Two of these sit on the back of a shop robot and touch the sprung contacts of its charging dock, one for each pole. That makes 400 a year.

The robot backs in up to 15 mm off centre to either side, and its height varies by about 3 mm. Each part carries 2.5 A at 29.4 V, is rubbed at every docking and is touched by hands. The two lie 14 mm apart, centre to centre, and need at least 4 mm of air between them.

Each lies on a nylon panel. From its middle, M3 screws come from behind at 0 and ±15 mm and reach 2.8 to 3.5 mm past the seat. The outer two hold the part. The middle one clamps the lead's terminal, through a metal post. Nothing may stand out of the face that the dock touches. There is room for 53 mm of length.

A long flat strip forgives a sideways miss. This one is 50 x 9 mm with round ends, so 41 mm of it has full height: 20 mm to each side, against the 15 asked. At 9 mm wide it allows 4.5 mm up or down and leaves 14 − 9 = 5 mm of air to its neighbour.

The strip is 4 mm thick. All three M3 holes are tapped right through, so the screws get five to seven turns of thread and still end at least 0.5 mm under the face. No screw head lies in the dock's way.

Brass conducts well and taps cleanly, and 36 mm² of it hardly warms at 2.5 A. It is laser cut from sheet, which needs no die, then tapped and tumbled to take the burr off an edge that hands touch. Nickel plating, 5 µm thick, keeps the face from tarnishing.

CAD program (CadQuery, mm):

```python
"""Charge contact."""

import cadquery as cq

CONTACT_L = 50
CONTACT_W = 9
CONTACT_T = 4
CONTACT_PITCH = 30

contact = (
    cq.Workplane("XY")
    .slot2D(CONTACT_L, CONTACT_W)
    .extrude(CONTACT_T)
    .faces(">Z")
    .workplane(origin=(0, 0, CONTACT_T))
    .rarray(CONTACT_PITCH / 2, 1, 3, 1)
    .hole(3)
)

result = contact
```
